Under a flower conveyor the belt dips round a drive drum between two small rollers. Fingers must not reach the places where it runs in.

Datum: the drum's axis at the conveyor's middle; x along, z up.

- Side plates' inner faces at y = ±368; their bottom flanges, tops at z = -51, reach in to y = ±337
- 6.6 mm holes in the side plates at x = -38 and 40, z = -36
- An M5 jack screw runs along the inside of each side plate, its axis 4.8 mm off the plate at z = 52: from x = -121 to -61 on one conveyor, from 61 to 121 on the other
- The torque arm's nut, 11 mm across, is on the inside of the plate at y = 368, at x = -80, z = -32; its screw ends 6 mm inside the plate
- The belt is 710 mm wide. Its outer face passes (-43.9, 68.7), rising outward at 33.6°, and (56.5, 71.9), falling outward at 4.2°
- Gap to the belt: 5 mm at most with the rollers as set
- The 80 mm drum slides in sideways after the guard is in place
- Leaves must come out from below; a separate lid, 162 x 664 mm, takes six M6 screws at x = -64 and 74, y = 0 and ±280
- Wet; 20 a year

A pan that rests on the side plates' flanges needs no frame of its own. It is one sheet of 2.28 mm stainless, laser-cut and folded.

The belt leaves the two rollers at different slopes, so the walls differ: 139 mm high on the steep side and 116 on the other. They end 4.3 and 4.2 mm from the belt. They are 726 mm long, which leaves 5 mm open to each side plate. Notches 3 mm deep in their ends clear the jack screws and the torque arm's screw: 8 mm high at z = 52 in all four, and 14 mm high at z = -32 in the tall wall's end at +y.

Plain walls that stop 10 mm short of the plates would clear all the screws, but let a finger through. ISO 13857 asks for 80 mm behind a slot of 10 mm, and the places where the belt meets the rollers lie only 39 and 37 mm behind the walls. Behind 5 mm it asks for 10 mm, and behind the 8 mm at the notches for 20.

Above the walls, 13 mm is open beside each edge of the belt, and there the standard asks for 120 mm. This sheet can't close that. The side plates' designer is asked for two strips on the inside of each plate, 9 mm thick and 15 mm high. They follow the belt's edge from x = -100 to -40 and from 55 to 145, with their lower edges 3 mm below the belt's outer face. They leave 4 mm to the belt, and clear the walls' tops by 1 mm. Until the plates have them, a finger still gets in over the walls' ends, and the conveyor must not run.

Four ears fold up against the side plates and carry clinch nuts for screws from outside. Their edges facing the drum slope back by 12 mm. With square ears, the drum could not slide in between them.

The floor has a 112 x 640 mm hatch with rounded corners, and six more clinch nuts round it hold the lid. The ears are folded before the long walls.

CAD program (build123d, mm):

```python
"""Drive guard. A pan on the side plates' flanges, with a hatch in its floor. Its walls rise to the belt, before the nips of drum and snub rollers.
The drum's axis is at x = 150, z = 688; y = 0 is the conveyor's middle."""

from dataclasses import dataclass
from math import dist
from build123d import *

PLATE_T = 3.04
BED_T = 2.28
LAGGING = 3


@dataclass(frozen=True)
class Conveyor:
    name: str
    front: float
    width: float
    bottom: float
    top: float
    bed: float  # height of the slider bed
    belt: float  # its width
    drum_d: float
    drum_z: float
    rungs: tuple

    middle = property(lambda s: s.front + s.width / 2)
    inside = property(lambda s: s.width - 2 * PLATE_T)
    face = property(lambda s: s.belt + 4)  # length of drums and rollers
    tube_d = property(lambda s: s.drum_d - 2 * LAGGING)
    leg_top = property(lambda s: s.bottom - 10)

    def side(self, rear, x, z, out=0):
        """A place on the outside of the front or rear plate, its z pointing away."""
        return Pos(x, self.front + (self.width + out if rear else -out), z) * (BACK if rear else FRONT)

    def across(self, x, z):
        """A place on the middle plane, its z pointing to the rear."""
        return Pos(x, self.middle, z) * BACK

    def within(self, rear, x, z):
        """A place on the inside of the front or rear plate, its x pointing inward and its z to the right."""
        return Plane(self.side(rear, x, z, -PLATE_T).position, x_dir=(0, -1 if rear else 1, 0), z_dir=(1, 0, 0)).location


WIDE = Conveyor("Flower", 640, 742, 634, 850, 850, 710, 80, 688, (244, 478))
DRIVE_GUARD_SCREWS = ((112, 652), (190, 652))
DRIVE_GUARD, GUARD_SIDE_GAP = ((67, 776), (243, 753)), 5  # each wall of the pan under drum and snub rollers: x, top
GUARD_NOTCH, JACK_NOTCH, TORQUE_NOTCH = 3, (736, 744), (649, 663)  # in the walls' ends: depth; bottom and top of each kind
GUARD_X = (DRIVE_GUARD[0][0] + DRIVE_GUARD[1][0]) / 2
GUARD_HATCH = (112, 640)
LID_SCREWS = (138, 280)
DOWN = (Align.CENTER, Align.CENTER, Align.MAX)
FLIP, CUT = Rot(180, 0, 0), Mode.SUBTRACT
FRONT = Rot(90, 0, 0)
BACK = Rot(-90, 0, 0)


def outline(points, on=Plane.XY):
    """A closed sketch through the points. (x, y, r) rounds that corner; a list of points is a smooth run."""
    with BuildSketch() as sketch:
        with BuildLine():
            runs = [p if isinstance(p, list) else [p[:2]] for p in points]
            for run, after in zip(runs, runs[1:] + runs[:1]):
                if len(run) > 1:
                    Spline(*run)
                if dist(run[-1], after[0]) > 1e-6:
                    Line(run[-1], after[0])
        make_face()
        for x, y, r in (p for p in points if isinstance(p, tuple) and len(p) == 3):
            fillet(sketch.vertices().sort_by_distance((x, y, 0))[0], r)
    face = sketch.face()
    return on * (face if face.normal_at().Z > 0 else -face)


def plate(points, t, on=Plane.XY, mode=Mode.ADD):
    extrude(outline(points, on), t, dir=on.z_dir, mode=mode)


def block(xs, ys, zs, r=0, along=Axis.Z, mode=Mode.ADD):
    box = Solid.make_box(xs[1] - xs[0], ys[1] - ys[0], zs[1] - zs[0], Plane((xs[0], ys[0], zs[0])))
    add(box.fillet(r, box.edges().filter_by(along)) if r else box, mode=mode)


def both_ends(length):
    """Places on the two ends of a bar that lies along z about the origin."""
    return [end * Pos(0, 0, length / 2) for end in (Location(), FLIP)]


def holes(places, d, depth):
    """Plain holes, down each place's z."""
    with Locations(*places):
        Cylinder(d / 2, depth, align=DOWN, mode=CUT)


def clinch_holes(nuts, t):
    for m, places in nuts.items():
        if places:
            holes(places, CLINCH[m][0], t)


def flange(on, a, b, angle, shape, t, r=None):
    """Bends sheet (from z = 0 to t on its plane) at the edge a-b; the flange lies left of a-b and a positive angle folds it toward +z.
    shape: its flat length, or its further corners (x along the edge from a, y outward). Gives the flange's plane."""
    r, start, end = r or t, on.from_local_coords(a), on.from_local_coords(b)
    edge, width = Plane(start, x_dir=end - start, z_dir=on.z_dir), dist(a, b)
    hinge = Axis(edge.from_local_coords((0, 0, t + r if angle > 0 else -r)), edge.x_dir * (1 if angle > 0 else -1))
    root = Face(Wire.make_polygon([start, end, end + on.z_dir * t, start + on.z_dir * t]))
    add(Solid.revolve(root, abs(angle), hinge))
    flat = Plane(Pos(hinge.position) * Location((0, 0, 0), hinge.direction, abs(angle)) * Pos(-hinge.position) * edge.location)
    plate([(0, 0), (width, 0), *(shape if isinstance(shape, list) else [(width, shape), (0, shape)])], t, flat)
    return flat


CLINCH = {5: (6.4, 8.6, 2), 6: (8.8, 11, 4.1), 10: (14, 17.4, 7.5)}


def lid_screws(under=0):
    return [Pos(GUARD_X + side * LID_SCREWS[0] / 2, k * LID_SCREWS[1], WIDE.bottom + PLATE_T - under) * FLIP for side in (1, -1) for k in (1, 0, -1)]


def drive_guard_nuts(at=Location()):
    return {6: [at * Pos(x, 0, z) * BACK * end for x, z in DRIVE_GUARD_SCREWS for end in both_ends(WIDE.inside)] + [at * p for p in lid_screws()]}


def under_drum(size, z, r, mode=Mode.ADD):
    block((GUARD_X - size[0] / 2, GUARD_X + size[0] / 2), (-size[1] / 2, size[1] / 2), (z, z + BED_T), r, mode=mode)


t, floor, ((left, left_top), (right, right_top)) = BED_T, WIDE.bottom + PLATE_T, DRIVE_GUARD
x0, x1, half, wall, on = left + 2 * t, right - 2 * t, WIDE.inside / 2 - 2 * t, WIDE.inside / 2 - GUARD_SIDE_GAP, Plane.XY.offset(floor)
ear, height, slope = 16, 22, 12  # each ear slopes away from the drum, which slides in between them
with BuildPart() as guard:
    block((x0, x1), (-half, half), (floor, floor + t))
    flange(on, (x0, -wall), (x0, wall), 90, left_top - floor - 2 * t, t)
    flange(on, (x1, wall), (x1, -wall), 90, right_top - floor - 2 * t, t)
    for side in (1, -1):  # a jack screw passes each end of one wall or the other
        block((left - 1, right + 1), sorted((side * (wall - GUARD_NOTCH), side * half)), JACK_NOTCH, mode=CUT)
    block((left - 1, x0), (wall - GUARD_NOTCH, half), TORQUE_NOTCH, mode=CUT)  # round the torque arm's nut and screw
    for side in (1, -1):
        for (x, _), (before, after) in zip(DRIVE_GUARD_SCREWS[::side], ((0, slope), (slope, 0))):
            flange(on, (x - side * ear, side * half), (x + side * ear, side * half), 90, [(2 * ear - after, height), (before, height)], t)
    under_drum(GUARD_HATCH, floor, 10, CUT)
    clinch_holes(drive_guard_nuts(), t)

result = guard.part
```
